Please draw the ring that closes a shaft bearing from outside on our indexer. Turning it sets the bearing's preload and the cam's sideways position, and it must then stay where it is set.

Datum is the outer face of the sleeve it enters; nothing may stand proud, because a motor plate can cover it. From that face the sleeve has an M120 x 2 thread 13 mm deep, a 5 mm relief, and then a 110 mm bore, whose mouth tapers from 112 mm over the first 3 mm. The bearing's cup, 110 mm outside, has its back 30 mm down. A 50 mm shaft turns through the middle and needs a 50 x 70 x 10 lip seal that can be changed from outside.

The cup pushes outwards with 10 kN from the cam. There is oil on the bearing side, and it must not escape along the shaft or round the ring. Two go in each unit, 600 a year.

The ring is 29.5 mm long, so it presses the cup while its outer face lies 0.5 mm inside the sleeve's, with every size at nominal. A ring of 30 mm would be flush only at nominal: the bearing alone may be 0.2 mm wider, which would put the face 0.2 mm proud under a motor plate, and centring the cam can add to that. With the widest bearing the shorter ring still lies 0.3 mm inside, and that is left for centring the cam. I turn it from C45 tube, with nose, thrust face and thread in one chucking so that the face runs true to the thread, and blacken it.

The 109.9 mm nose slides in the bore and carries an O-ring. A 96 mm recess, 4 mm deep, leaves only the outer part of the face on the cup. At 10 kN that contact sees about 6 MPa.

The seal sits in a 70 mm seat open to the outside and sunk by 0.5 mm. Behind it the 58 mm bore clears the shaft by 4 mm.

Four holes lie on a 95 mm circle. Two are plain, 6 mm wide and 8 deep, for a pin spanner. The other two are tapped M6, each with a cross hole for a brass shoe that a cone-point screw wedges against the sleeve's thread. The ring locks at any angle and the thread is not marked.

CAD program (build123d, mm):

```python
"""Retaining ring. Screwed against the bearing cup by its M120 x 2 thread; the pair preloads the shaft and centres the cam.

z = 0 is the thrust face on the cup; the outer face is z = 29.5, nominally 0.5 inside the sleeve's, so that a wide bearing doesn't push it proud.
"""

from math import radians, tan
from build123d import *

EDGE, BREAK = 1.5, 1
LEAD = 1
LEAD_L = 3
GLAND_DEPTH = 2.3
GLAND_W = 4
G14, G12 = 13.16, 20.96  # ISO 228 G1/4 and G1/2
PITCH = {6: 1, 8: 1.25, 10: 1.5, 12: 1.75, 65: 2, 120: 2, G14: 1.337, G12: 1.814}
UNDER_TAP = 5
UNDER_REAM = 1
INPUT_BEARING = (50, 110, 29.25, 27, 23, 2.5)
SHAFT_SEAL = (50, 70, 10)
GLAND_AT = 7
THREAD_L = 13
RING_D, PIN_D, PIN_CIRCLE, SEAL_SINK = 120, 6, 95, 0.5
RING_L, RING_BORE, RING_RECESS_D, RING_RECESS, PIN_DEPTH, NOSE_D = 29.5, 58, 96, 4, 8, INPUT_BEARING[1] - 0.1
SHOE_D = 6
SHOE_HOLE = 6.2
SHOE_ROOM = 16
SHOE_SLANT = 10
RING_LOCK_AT, RING_LOCK_THREAD = 7.5, 14  # 4 Nm
RING_LOCK_HOLES = [Rot(0, 0, angle) * Pos(-PIN_CIRCLE / 2, 0) for angle in (90, -90)]


def turned(*section):
    """Revolves a half section of (diameter, z) corners about z."""
    with BuildSketch(Plane.XZ, mode=Mode.PRIVATE) as half:
        Polygon(*[(d / 2, z) for d, z in section], align=None)
    revolve(half.sketch, Axis.Z)


def groove(d, depth, start, width):
    """Cuts a groove round the outside diameter d."""
    with BuildSketch(Plane.XY.offset(start), mode=Mode.PRIVATE) as ring:
        Circle(d / 2 + 1)
        Circle(d / 2 - depth, mode=Mode.SUBTRACT)
    extrude(ring.sketch, width, mode=Mode.SUBTRACT)


def tap_drill(d):
    return round(d - PITCH[d] + 0.01, 1)


def blind_hole(d, depth, tapped=True):
    """The room of a tapped or reamed hole under z = 0, with its drilled end."""
    core, end = (tap_drill(d), depth + UNDER_TAP) if tapped else (d - 0.2, depth + UNDER_REAM)
    with BuildPart(mode=Mode.PRIVATE) as hole:
        turned((0, 0), (d, 0), (d, -depth), (core, -depth), (core, -end), (0, -end - core / 2 * tan(radians(20))))
    return hole.part


def shoe_place(reach, shoe_at):
    return Location((-reach, 0, -shoe_at), (0, 90 + SHOE_SLANT, 0))


def lock_hole(d, depth, reach, shoe_at):
    """The room of a lock screw under z = 0, and of its shoe toward -x."""
    with BuildPart(mode=Mode.PRIVATE) as cross:
        turned((0, -SHOE_D), (SHOE_HOLE, -SHOE_D), (SHOE_HOLE, SHOE_ROOM), (0, SHOE_ROOM + SHOE_HOLE / 2 * tan(radians(31))))
    return blind_hole(d, depth) + shoe_place(reach, shoe_at) * cross.part


thread_at, seal, seal_floor = RING_L - THREAD_L, SHAFT_SEAL[1], RING_L - SEAL_SINK - SHAFT_SEAL[2]
lock = lock_hole(PIN_D, RING_LOCK_THREAD, (RING_D - PIN_CIRCLE) / 2, RING_LOCK_AT)
with BuildPart() as ring:
    turned((RING_RECESS_D, 0), (NOSE_D - 2 * LEAD, 0), (NOSE_D, LEAD_L), (NOSE_D, thread_at), (RING_D - 2 * EDGE, thread_at),
           (RING_D, thread_at + EDGE), (RING_D, RING_L - BREAK), (RING_D - 2 * BREAK, RING_L),
           (seal + BREAK, RING_L), (seal, RING_L - BREAK), (seal, seal_floor), (RING_BORE, seal_floor),
           (RING_BORE, RING_RECESS), (RING_RECESS_D, RING_RECESS))
    groove(INPUT_BEARING[1], GLAND_DEPTH, GLAND_AT - GLAND_W / 2, GLAND_W)
    with Locations((0, 0, RING_L)):  # two holes take the spanner, two the lock screws
        with PolarLocations(PIN_CIRCLE / 2, 2):
            Hole(PIN_D / 2, PIN_DEPTH)
        with Locations(*RING_LOCK_HOLES):
            add(lock, mode=Mode.SUBTRACT)

result = ring.part
```
